A sheet-steel cover rides on an electric ram, and both hang on one pivot pin. Without something between them, the cover would slide sideways and rattle.

- The pin is 10 mm in diameter.
- The ram's eye is 28 mm wide, and the cover's inner faces are 71 mm apart. One part fills the gap on each side and keeps the cover central to within 0.5 mm.
- The eye's boss is 28 mm across; stay within that.
- Load: only the 1.6 kg cover, with knocks and vibration.
- It must not scratch the cover's paint or rust onto the pin, as the pin is pulled out for service.
- Outdoors.
- 60 a year.

Each gap is (71 - 28) / 2 = 21.5 mm. A plain sleeve 21.2 mm long fills it with 0.3 mm of play, so it goes in without force and the cover stays central.

I choose acetal. It takes up almost no water, so its length holds in the rain. It can't rust onto the pin, and its smooth ends don't scratch the paint.

The load is next to nothing, so stock tube of 16 mm with a 2.5 mm wall is ample. Its 11 mm bore drops over the 10 mm pin with room for dirt, and its rim gives the cover's sheet a broad seat around the pin hole.

Sawing to length is the only work. A moulded clip would need a tool that 60 pieces a year can't pay for.

The model, in FreeCAD:

```python
"""Ram spacer."""

import FreeCAD as App
import Part
from FreeCAD import Vector

RAM_SPACER_D, RAM_SPACER_WALL = 16, 2.5
COVER_T = 1.5
COVER_W = 74

diameter = RAM_SPACER_D
length = COVER_W / 2 - COVER_T - 14.3
wall = RAM_SPACER_WALL

outside = Part.makeCylinder(diameter / 2, length)
bore = Part.makeCylinder(diameter / 2 - wall, length + 2, Vector(0, 0, -1))

result = outside.cut(bore)
Part.show(result)
```
